- Closes the underside of a small quadcopter's body. Datum: x right, y forward, z = 0 at the shell's lower rim.
- The rim starts at y = -57.6, and is 53 mm wide at y = -14 and 56 mm at y = 36. Its front edge curves back round a moving camera, from y = 52.6 at the sides to 43.5 in the middle.
- Four shell posts end at z = -4.5, at (±15.5, -47.5) and (±19.5, 40). They take 1.7 x 5 mm thread-forming screws with 3.2 mm heads.
- Height sensor, 10 mm across, at (0, -34), face at z = -9.9. Flow camera, 6 mm across, at (0, -21), face at z = -9.5. Both look down.
- A plate at z = -4.3, from y = -1 to 23, sheds 1.8 W.
- A microSD card enters from the right at y = -7.4, above z = -3.3.
- Arm brackets, 2 mm thick, lie under the rim from x = ±20.1 to ±40.3, y = -39.1 to -15.4. Their pin heads, 4.8 mm across, at (±35, -27.5) and screw heads, 3.2 mm across, at (±22.1, -31.8) and (±27.4, -36.7) reach down to z = -3.5. The cover must come off without loosening them.
- A driver must reach screws at (±16.5, -53).
- Dry outdoor use; handling loads only. 20,000 a year.

The cover carries no arm or landing load, so a tub with 1.2 mm walls is enough. I mould it in PC-ABS, with sides that lean 2° to release and a 4.4 mm radius round the bottom edge.

Four hollow towers rise to the shell's posts and sink the screw heads into the belly. The sensors get holes of 10.4 and 6.4 mm, 0.2 mm clear all round, so they look out nearly flush. Four slots, 32 x 2.4 mm, lie below the warm plate, and six small vents open on each side near the tail.

At the sides the cover swells out under the arm brackets. Pockets clear the brackets, and open holes clear their pin heads and outer screw heads. The inner screw heads, at (±22.1, -31.8), would have only 0.01 mm to a plain wall, and the cover could catch on them. So the wall has a recess 3.6 mm across round each of these heads, from the rim down to z = -3.6; with that 0.2 mm of room the cover lifts straight off, and about 1 mm of wall is left behind the recess. The card slot's edges lean 3°, which lets the mould's halves shut on each other there without a slide. Two more holes pass the driver.

The part in FreeCAD (millimetres):

```python
"""Belly cover. The shell's lower rim, the brief's z = 0, lies here at z = SEAM_Z = 22.5."""

import math
import FreeCAD as App
import Part
from FreeCAD import Vector

WALL, DRAFT, GAP = 1.2, 1, 0.2
SHUT_OFF = 3
CLEAR_D = 2
HEAD_ROOM_D = 3.6
RIM_Z = 66
HULL_PLAN = [(21.8, -80, 2.5), (27, -14, 400), (28.9, 36, 200), (28.3, 57.5, 5), (0, 38, 28.5)]
HULL_DRAFT = 0.75
SEAM_Z = 22.5
TAIL_Y = -58
BELLY_Z, BELLY_SLOPE, BELLY_RADIUS = 13.2, 1.2, 4.4
REAR_SHOULDER = [(24, -41.3, 0), (41.8, -36.8, 5), (41.8, -17, 5), (24, -13, 0)]
REAR_LIP_Z = 19
LIP = 2
COVER_TAIL_SCREWS = [(16.5, -53)]
BELLY_SCREWS = [(15.5, -47.5), (19.5, 40)]
VENT_Y, VENT_PITCH, VENT_COUNT, VENT_WIDTH = -54, 3, 6, 1.4
BELLY_VENT_YS = (0, 7, 14, 21)
REAR = dict(hinge=(35, -27.5, 23), heading=-36.3, length=89.5, under=-5.5, top=5.2, rim=6, fold=124.8, leg=(1.8, 12.2, 5.8), blades=41, stowed=(112, -58))
EYE_H = 11
PIN_D = 2.95
PIN_THREAD = 2.5
PIN_PITCH = 0.45
SHIM = 0.5
CAM_Z = EYE_H + GAP
HINGE_PIN = dict(d=PIN_D, length=SHIM + LIP + CAM_Z, head_d=4.8, head_h=1.5, thread=PIN_THREAD, pitch=PIN_PITCH, thread_l=3.2, socket=2, socket_depth=1.1, edge=0.3)
BRACKET_PLAN = [(20.1, -29.1, 1), (26.2, -29.1, 1), (27.3, -15.4, 1), (40.3, -18.3, 3.5), (40.3, -35.6, 3.5), (26.4, -39.1, 1.5), (20.1, -34, 1.5)]
BRACKET_SCREWS = [(22.1, -31.8), (27.4, -36.7)]
BRACKET_Z = SEAM_Z - LIP
FLIGHT_Z = 22.2
SONAR_Y = -34
FLOW_Y = -21
CARD_Y = -7.4


def tan(degrees):
    return math.tan(math.radians(degrees))


def pairs(places):
    """Places on the right, with their twins on the left."""
    return [(side * x, *rest) for x, *rest in places for side in ((1, -1) if x else (1,))]


def whole(half):
    """The corners of a symmetric outline, from those of its right half."""
    return [*half, *((-x, y, r) for x, y, r in reversed(half) if x)]


def box(x0, y0, x1, y1, r=0):
    return [(x0, y0, r), (x1, y0, r), (x1, y1, r), (x0, y1, r)]


def outline(corners, z, inset=0):
    """A wire through rounded corners at height z, drawn in by inset."""
    points = [Vector(x, y, z) for x, y, _ in corners]
    hand = math.copysign(1, sum(a.cross(b).z for a, b in zip(points, points[1:] + points[:1])))
    ends = []
    for k, point in enumerate(points):
        a = (point - points[k - 1]).normalize()
        b = (points[(k + 1) % len(points)] - point).normalize()
        turn = math.atan2(a.cross(b).z, a.dot(b))
        corner = point + Vector(0, 0, hand).cross(a + b) * (inset / (1 + a.dot(b)))
        radius = corners[k][2] and max(corners[k][2] - inset * hand * math.copysign(1, turn), 0.2)
        reach = radius * math.tan(abs(turn) / 2)
        middle = corner + (b - a).normalize() * (radius * (1 / math.cos(turn / 2) - 1))
        ends.append((corner - a * reach, middle, corner + b * reach))
    edges = []
    for (start, middle, end), following in zip(ends, ends[1:] + ends[:1]):
        if (end - start).Length > 1e-6:
            edges.append(Part.Arc(start, middle, end).toShape())
        if (following[0] - end).Length > 1e-6:
            edges.append(Part.LineSegment(end, following[0]).toShape())
    return Part.Wire(edges)


def with_twins(solids):
    """Solids on the right, repeated on the left."""
    return solids + [s.mirror(Vector(0, 0, 0), Vector(1, 0, 0)) for s in solids]


def prism(corners, z0, z1, draft=DRAFT, inset=0, twin=False):
    """An extrusion of an outline from z0 to z1 that narrows on its way by the draft."""
    ends = [outline(corners, z, inset + abs(z - z0) * tan(draft)) for z in (z0, z1)]
    solids = [Part.makeLoft(ends, True, True)]
    return with_twins(solids) if twin else solids


def posts(places, z0, z1, d, draft=DRAFT, twin=False):
    """Round bosses or holes, d across at z0, that narrow toward z1 by the draft."""
    way, height = Vector(0, 0, math.copysign(1, z1 - z0)), abs(z1 - z0)
    solids = []
    for x, y in places:
        if draft:
            solids.append(Part.makeCone(d / 2, d / 2 - height * tan(draft), height, Vector(x, y, z0), way))
        else:
            solids.append(Part.makeCylinder(d / 2, height, Vector(x, y, z0), way))
    return with_twins(solids) if twin else solids


def hull_inset(z):
    return (RIM_Z - z) * tan(HULL_DRAFT)


def above_belly(lift=0):
    """The space over the belly's sloping plane."""
    space = Part.makeBox(200, 200, 50, Vector(-100, -100, 0))
    space.Placement = App.Placement(Vector(0, 0, BELLY_Z + lift), App.Rotation(Vector(1, 0, 0), BELLY_SLOPE))
    return space


def belly_tub(inset=0, top=SEAM_Z):
    """The belly's outer shape, or a room inside it."""
    plan = [(23.5, TAIL_Y + 0.1, 5.8), *HULL_PLAN[1:3], (28.3, 57.5, 5.8), HULL_PLAN[4]]
    tub = prism(whole(plan), top, 8, 2, inset + hull_inset(SEAM_Z) - (top - SEAM_Z) * tan(2))[0]
    tub = tub.common(above_belly(inset)).Solids[0]
    floor = min(tub.Faces, key=lambda f: f.CenterOfMass.z)
    return tub.makeFillet(BELLY_RADIUS - inset, floor.Edges)


def card_slot():  # for a microSD card, 11 x 1
    return prism(box(24, CARD_Y - 6.2, 30, CARD_Y + 6.2), FLIGHT_Z - 3, SEAM_Z + 1, -SHUT_OFF)


def bracket_pockets():
    return prism(BRACKET_PLAN, BRACKET_Z - GAP, SEAM_Z + 1, -DRAFT, -GAP, twin=True)


boss_z = SEAM_Z - 4.5
towers = posts(pairs(BELLY_SCREWS), boss_z, 10, 5.8, -DRAFT)
towers += posts([(0, SONAR_Y)], 15.5, 10, 12.6, 0)
tower_room = belly_tub(WALL / 2)
towers = [tower.common(tower_room) for tower in towers]

belly = belly_tub()
belly = belly.multiFuse(prism(REAR_SHOULDER, SEAM_Z, REAR_LIP_Z, 3, twin=True)).removeSplitter()
belly = belly.cut(belly_tub(WALL, SEAM_Z + 1))
belly = belly.multiFuse(towers).removeSplitter()
belly = belly.cut(posts(pairs(BELLY_SCREWS), 10, boss_z - WALL, HEAD_ROOM_D + 0.25))
belly = belly.cut(posts(pairs(BELLY_SCREWS), boss_z - 2, boss_z + 1, CLEAR_D, 0))
belly = belly.cut(posts(pairs(COVER_TAIL_SCREWS), 10, 17, HEAD_ROOM_D, 0))  # a driver reaches the top cover's screws through these
belly = belly.cut(bracket_pockets())
for place, hole_d in ((REAR["hinge"][:2], HINGE_PIN["head_d"] + 0.5), (BRACKET_SCREWS[1], HEAD_ROOM_D)):  # the cover carries nothing, and lifts off over these heads
    belly = belly.cut(posts([place], REAR_LIP_Z, SEAM_Z, hole_d, 0, twin=True))
belly = belly.cut(posts(BRACKET_SCREWS[:1], REAR_LIP_Z - 0.1, SEAM_Z, HEAD_ROOM_D, 0, twin=True))  # recesses in the wall, for the inner screws' heads
for k in range(VENT_COUNT):
    y = VENT_Y + 3.5 + k * VENT_PITCH
    outer = 22.3 + 0.078 * (y - TAIL_Y) - 0.6
    belly = belly.cut(prism(box(outer - 2.6, y, outer, y + VENT_WIDTH), 10, 17.5, 0, twin=True))
for y in BELLY_VENT_YS:
    belly = belly.cut(prism(box(-16, y - 1.2, 16, y + 1.2, 1.1), 10, 17, 0))
belly = belly.cut(posts([(0, SONAR_Y)], 10, 17, 10.4, 0))
belly = belly.cut(posts([(0, FLOW_Y)], 10, 17, 6.4, 0))
belly = belly.cut(card_slot())

result = belly.removeSplitter()
Part.show(result)
```
